- 5,000 a year are needed of the motor-side end of a reducer's rotating carrier.
- Datum: the face that meets the carrier's posts. Distances run from it towards the motor; x passes through the cranks.
- Six 20 mm posts end here on a 42 mm radius, at ±90° and 42° either side. The middle ones take 10 × 30 mm taper pins, 1:50, entering 14 mm; the others have M10 threads for 25 mm cap screws.
- Two crank bearing cups, 35 × 11 mm, sit at x = ±36 with their backs at 13.5. They must slide, so that a 1 mm shim behind each can set the bearing, and must be retained.
- 36 balls of 9.525 mm run on a 130 mm circle at 7.5, contact angle 40°, pushing towards the motor.
- A 26 mm pinion passes along the axis.
- About half of a 2,058 N m emergency torque crosses the post joint; the balls share 1,666 N m of tilt.

Balls, cups and posts must share one axis system, so this flange is finished while screwed and pinned to its carrier and stays with it. Forged 42CrMo4 is tough enough for the joint and takes induction hardening, so the 4.9 mm radius ball groove is ground into the rim. Its shoulder is 129 mm across.

The thickness of 20.5 mm follows from the crank seats: cup, shim and a 1.5 mm circlip, with 4.5 mm of metal outside the clip's groove. The seats are 35 mm through bores, so the cups slide in from the motor side and the shim alone sets them.

Screw heads sink into 18 mm counterbores 11 mm deep, 1 mm below the face, with 9.5 mm left under them. The taper pin holes run on into the posts; 12 mm counterbores give access to the pins' ends. A 30 mm centre bore leaves 2 mm round the pinion.

CAD program (FreeCAD, mm):

```python
"""Hold flange. z = 0 is the face towards the motor and z runs towards the posts, so the datum face lies at z = 20.5."""

import math
import FreeCAD as App
import Part
from FreeCAD import Vector

MID = 33  # halfway along the posts
LEAD = 0.5  # lead-in chamfer of seats and holes
EDGE = 0.3  # broken edge
PIN_BAND_W = 24
BAND_Z = (MID - PIN_BAND_W / 2, MID + PIN_BAND_W / 2)
CRANK_R = 36
CRANK_SPOTS = [(CRANK_R, 0), (-CRANK_R, 0)]
ECCENTRIC_W = 12
CHEEK_Z = (MID - ECCENTRIC_W, MID + ECCENTRIC_W)
WASHER_T = 1
SHIM_T = 1
TAPER_D = 35
TAPER_T = 13
CUP_Z = (CHEEK_Z[0] - WASHER_T - TAPER_T, CHEEK_Z[1] + WASHER_T + TAPER_T)  # backs of the cups
BALL_D = 9.525
BALL_CIRCLE_R = 65
BALL_RISE = 7
CONTACT_ANGLE = 40
RACE_R = 4.9  # radius of the ball grooves
MAIN_SHIM_T = 1
MAIN_PRELOAD = 0.02  # the shim is so much thicker than the gauged gap: 4.5 kN on the balls
MAIN_BACK_Z = (BAND_Z[0] - MAIN_SHIM_T, BAND_Z[1])  # backs of the outer rings
BORE_CLIP_GROOVE_D, BORE_CLIP_GROOVE_W, BORE_CLIP_T = 37, 1.6, 1.5  # DIN 472 35 x 1.5
BORE_CLIP_Z = CUP_Z[0] - SHIM_T - BORE_CLIP_T
DOWEL_D = 10
DOWEL_TAPER = 1 / 50
DOWEL_IN_POST = 14
DOWEL_GRIP = 0.01
SLIDING_SEAT_D = TAPER_D  # the rear cups are sorted to it and pushed in by hand, so that the shims alone set them
CENTRE_BORE_D = 30
POST_R = 42
POST_SPREAD = 42
POST_L = 25
POST_Z = (MID - POST_L / 2, MID + POST_L / 2)  # also the inner faces of hold flange and carrier
DOWEL_TIP = POST_Z[0] + DOWEL_IN_POST
MILL_FILLET = 0.76  # at the floors of the screws' counterbores
HOLD_D, HOLD_BOSS_D, HOLD_BOSS_H = 129, 114, 2  # HOLD_D is the shoulder of both inner raceways; the balls bear clear of it at twice the allowed tilting moment
SCREW_HOLE_D, COUNTERBORE_D, COUNTERBORE_DEPTH = 11, 18, 11
DOWEL_MOUTH_D, DOWEL_MOUTH_DEPTH = 12, 5  # counterbore round the taper pins' ends


def polar(radius, degrees):
    return radius * math.cos(math.radians(degrees)), radius * math.sin(math.radians(degrees))


SIDES = (90, 270)  # the two groups of posts lie square to the cranks
DOWEL_SPOTS = [polar(POST_R, side) for side in SIDES]
SCREW_SPOTS = [polar(POST_R, side + k * POST_SPREAD) for side in SIDES for k in (-1, 1)]
RACE_SHIFT = polar(RACE_R - BALL_D / 2, CONTACT_ANGLE)
RACE_CIRCLE_R = BALL_CIRCLE_R + RACE_SHIFT[0]
RACE_RISE = BALL_RISE - RACE_SHIFT[1] - MAIN_PRELOAD / 2
RACE_Z = (MAIN_BACK_Z[0] - RACE_RISE, MAIN_BACK_Z[1] + RACE_RISE)
RACE_LAND_D = 2 * (RACE_CIRCLE_R - RACE_R)
RACE_H = math.sqrt(RACE_R**2 - (RACE_CIRCLE_R - HOLD_D / 2) ** 2)  # from the groove's floor to its shoulder


def round_step(d, z0, z1, spot=(0, 0)):
    """A cylinder between two levels."""
    return Part.makeCylinder(d / 2, z1 - z0, Vector(*spot, z0))


def rims(shape, d, z):
    """The circular edges of the given diameter and level."""
    circles = [e for e in shape.Edges if isinstance(e.Curve, Part.Circle)]
    return [e for e in circles if abs(2 * e.Curve.Radius - d) + abs(e.Curve.Center.z - z) < 1e-4]


def chamfered_hole(spot, d, depth, lead=LEAD):
    mouth = Part.makeCone(d / 2 + lead, d / 2, lead, Vector(*spot, 0))
    return round_step(d, 0, depth, spot).fuse(mouth)


def dowel_hole_d(z):
    """The taper runs on through hold flange and post."""
    return DOWEL_D - DOWEL_GRIP + (DOWEL_TIP - z) * DOWEL_TAPER


def dowel_hole(spot, z0, z1):
    return Part.makeCone(dowel_hole_d(z0) / 2, dowel_hole_d(z1) / 2, z1 - z0, Vector(*spot, z0))


def flange_section():
    """Half section of the flange, with the ball groove and the chamfers of its rims."""
    face_z, race_z = POST_Z[0], RACE_Z[0]
    bore, boss, hold, land = CENTRE_BORE_D / 2, HOLD_BOSS_D / 2, HOLD_D / 2, RACE_LAND_D / 2
    floor, shoulder = Vector(land, 0, race_z), Vector(hold, 0, race_z - RACE_H)
    dx, dz = polar(RACE_R, 225)
    groove = Part.Arc(shoulder, Vector(RACE_CIRCLE_R + dx, 0, race_z + dz), floor).toShape()
    outline = Part.makePolygon([
        floor,
        Vector(land, 0, face_z - LEAD),
        Vector(land - LEAD, 0, face_z),
        Vector(bore, 0, face_z),
        Vector(bore, 0, LEAD),
        Vector(bore + LEAD, 0, 0),
        Vector(boss - LEAD, 0, 0),
        Vector(boss, 0, LEAD),
        Vector(boss, 0, HOLD_BOSS_H),
        Vector(hold - LEAD, 0, HOLD_BOSS_H),
        Vector(hold, 0, HOLD_BOSS_H + LEAD),
        shoulder,
    ])
    return Part.Face(Part.Wire(outline.Edges + [groove]))


flange = flange_section().revolve(Vector(0, 0, 0), Vector(0, 0, 1), 360)

for spot in CRANK_SPOTS:
    flange = flange.cut(chamfered_hole(spot, SLIDING_SEAT_D, POST_Z[0]))
    flange = flange.cut(round_step(BORE_CLIP_GROOVE_D, BORE_CLIP_Z, BORE_CLIP_Z + BORE_CLIP_GROOVE_W, spot))

for spot in SCREW_SPOTS:
    flange = flange.cut(chamfered_hole(spot, COUNTERBORE_D, COUNTERBORE_DEPTH, EDGE))
    flange = flange.cut(round_step(SCREW_HOLE_D, 0, POST_Z[0], spot))
flange = flange.makeFillet(MILL_FILLET, rims(flange, COUNTERBORE_D, COUNTERBORE_DEPTH))

for spot in DOWEL_SPOTS:
    flange = flange.cut(chamfered_hole(spot, DOWEL_MOUTH_D, DOWEL_MOUTH_DEPTH, EDGE))
    flange = flange.cut(dowel_hole(spot, DOWEL_MOUTH_DEPTH, POST_Z[0]))

result = flange
Part.show(result)
```
